The output-side half of a split crossed roller bearing ring also has to hold the joint's shaft seal. Take z = 0 at the roller centres, output upward.

- Rollers: 5 x 4.8 mm, crossed at 45° on a 62 mm circle, preload 0.004 mm, up to 950 N each. The inner ring's lands are 61 mm across.
- Other half: 85 mm across, joint face at z = 2.5, 73 mm H5 bore down to z = -0.4, with a 0.6 mm chamfer at its mouth. A 1 mm O-ring lies on that floor and wants about 20% squeeze.
- Eight M2 screws on 79 mm, each midway between two M3 screws, come up from it to z = 4.8 and pull the halves shut.
- Sixteen M3 x 20 socket screws, also on 79 mm, clamp both halves to a housing whose face is at z = -7.5. Heads are 5.5 mm wide and 3 mm high. They need 5 mm of thread there.
- Seal: 59 x 69 x 5 mm, on a shaft land from z = 4.5 to 9.2.
- A flat arm plate turns at z = 11.5.

We build 3,000 joints a year.

The ring needs a hard track and soft M2 threads. It is turned from 100Cr6 tube, drilled and tapped, and then only the track is induction-hardened. Track, step and joint face are ground together.

A 72.99 mm step centres it in the other half and stops at z = 0.4, which leaves 0.8 mm for the 1 mm O-ring. The M3 heads sit on a ledge at z = 7, so that a 20 mm screw reaches 5.5 mm into the housing. The M2 threads are 3 mm deep, and their drillings end 0.8 mm under that ledge.

Inside the ring of heads stands a collar, 72.5 mm across, which clears them by 0.5 mm. It ends at z = 10.5, 1 mm below the arm plate. The seal's 69 mm bore starts at z = 5.2, which puts the whole seal below the collar's rim and its lips on the land. A 25° cone, 0.8 mm long, leads the seal in.

The part in build123d (millimetres):

```python
"""Upper outer ring."""

import math
from build123d import *

BREAK = 0.3  # broken edge
ROOT_R = 0.5  # inside corners of the hardened rings
SLIP = 0.01  # clearance of a register, off the spigot's diameter
BARREL_D = 85
RING_SCREW_PCD, RING_SCREWS = 79, 16
RING_SCREW_HOLE = 3.4
ROLLER_PCD = 62
ROLLER_D = 5
PRELOAD = 0.004  # on each roller
TRACK = (ROLLER_D - PRELOAD) / math.sqrt(2)  # from a roller's centre to the root of each 90 degree track
RING_GAP = 0.5  # from the pitch circle to the land of each ring
SPLIT_D = 73
SPLIT_H = 2.5
SPLIT_GAP = 0.4  # each half stops short of the track's root, which leaves the outer relief
CLOSING_SCREWS = 8
CLOSING_SCREW_D = 2
CLOSING_ANGLE = 180 / RING_SCREWS
CLOSING_THREAD_DEPTH, CLOSING_DRILL_DEPTH = 3, 3.7
LEDGE_TOP = 7  # seat of the screw heads
COLLAR_D, COLLAR_TOP = 72.5, 10.5
SEAL_D = 69
SEAL_SEAT = 5.2  # floor of the seal's bore
SEAL_LEAD_ANGLE = 25
BORE_LEAD_L = 0.8
BORE_LEAD_D = SEAL_D + 2 * BORE_LEAD_L * math.tan(math.radians(SEAL_LEAD_ANGLE))
PITCH = {2: 0.4, 3: 0.5, 5: 0.8, 6: 1, 8: 1.25}  # ISO metric coarse threads
ON_FLOOR = (Align.CENTER, Align.CENTER, Align.MIN)


def half_section(*corners):
    """Half section of a round piece through (diameter, z) corners; a third number chamfers that corner, or rounds it if negative."""
    with BuildSketch(Plane.XZ) as section:
        with BuildLine():
            Polyline(*[(c[0] / 2, c[1]) for c in corners], close=True)
        make_face()
        for d, z, size in sorted((c for c in corners if len(c) > 2), key=lambda c: -c[2]):
            corner = section.vertices().sort_by_distance((d / 2, z, 0))[0]
            chamfer(corner, size) if size > 0 else fillet(corner, -size)
    return section.sketch


def outer_track(z):
    """Diameter of the outer ring's track at this distance from the rollers' plane."""
    return ROLLER_PCD + 2 * (TRACK - abs(z))


bore = ROLLER_PCD + 2 * RING_GAP
with BuildPart() as ring:
    revolve(half_section(
        (outer_track(SPLIT_GAP), SPLIT_GAP), (SPLIT_D - SLIP, SPLIT_GAP, BREAK), (SPLIT_D - SLIP, SPLIT_H, -ROOT_R), (BARREL_D, SPLIT_H),
        (BARREL_D, LEDGE_TOP, BREAK), (COLLAR_D, LEDGE_TOP, -ROOT_R), (COLLAR_D, COLLAR_TOP, BREAK),
        (BORE_LEAD_D, COLLAR_TOP), (SEAL_D, COLLAR_TOP - BORE_LEAD_L), (SEAL_D, SEAL_SEAT, -ROOT_R), (bore, SEAL_SEAT, BREAK), (bore, TRACK - RING_GAP)), Axis.Z)
    with PolarLocations(RING_SCREW_PCD / 2, RING_SCREWS):
        Hole(RING_SCREW_HOLE / 2)
    with Locations((0, 0, SPLIT_H)), PolarLocations(RING_SCREW_PCD / 2, CLOSING_SCREWS, CLOSING_ANGLE):
        Cylinder(CLOSING_SCREW_D / 2, CLOSING_THREAD_DEPTH, align=ON_FLOOR, mode=Mode.SUBTRACT)
        Cylinder((CLOSING_SCREW_D - PITCH[CLOSING_SCREW_D]) / 2, CLOSING_DRILL_DEPTH, align=ON_FLOOR, mode=Mode.SUBTRACT)

result = ring.part
```
